A fan draws room air through slots in a cabinet's left wall and then through a condenser. Between wall and condenser is a 23.8 mm gap, where air could bypass the fins or warm air could be drawn in again. Close that gap round the condenser. Distances are back from the cover's front edge and up from the bench.

- Condenser face: 215 mm wide and 224 mm high, centred 447.5 mm back and 150 mm up. Cover as little of it as sealing allows.
- Slots: from 323.4 to 556.7 mm back, and 48.7 to 303.3 mm up. Those beyond the condenser must not feed the cabinet.
- Room: a ledge on the wall at 28.2 mm up, a rib at 312.8 mm up, and a panel lip at 556.8 mm back.
- The wall lifts off upward for service, while the condenser stays. Nothing may scratch the fins.
- Air at 18 to 25 °C, sometimes damp.
- 200 units a year.

The seal has to slide down a face of thin fins each time the wall is refitted, so it is soft: a one-piece frame of closed-cell foam, which neither leaks air nor soaks up water. It is laser cut from flat sheet, which needs no mould for 200 a year, and is glued inside the wall.

The sheet is 25 mm thick in a 23.8 mm gap. The 1.2 mm of squeeze keeps it against the condenser.

The opening is 201 × 210 mm, so the frame laps 7 mm over the condenser's edge all round and leaves 201 × 210 / (215 × 224) = 88% of the face open.

The slots reach well above the condenser, so the frame's top bar is 53 mm high and blocks them up to 308 mm. The front bar is 29 mm wide for the same reason. At the rear the frame stops 0.8 mm before the panel's lip. That leaves the last 0.7 mm of the rearmost slots uncovered, a leak of about 90 mm² in all, which the brief doesn't allow. The wall's slots must move 3 mm forward, to between 320.4 and 553.7 mm back; the frame then laps them by 2.3 mm at both ends.

The part in build123d (millimetres):

```python
"""Air baffle. x runs back from the cover's front edge, y up from the bench, and z from the wall's inside to the condenser."""

from build123d import *

THIN = 1.2
THICK = 2
FOOT_H = 25
DECK = FOOT_H + THICK
COND_Y = 447.5
COND = (50, 215, 224)
FAN_Z = 150
BAFFLE_T, BAFFLE_Y, BAFFLE_TOP, BAFFLE_LAP = 25, (318, 556), 308, 7  # foam frame from the cover's slots to the condenser's face
CUT = Mode.SUBTRACT

with BuildPart() as baffle:
    with BuildSketch():
        with Locations((BAFFLE_Y[0], DECK + THIN)):
            Rectangle(BAFFLE_Y[1] - BAFFLE_Y[0], BAFFLE_TOP - DECK - THIN, align=Align.MIN)
        with Locations((COND_Y, FAN_Z)):
            RectangleRounded(COND[1] - 2 * BAFFLE_LAP, COND[2] - 2 * BAFFLE_LAP, 3, mode=CUT)
    extrude(amount=BAFFLE_T)

result = baffle.part
```
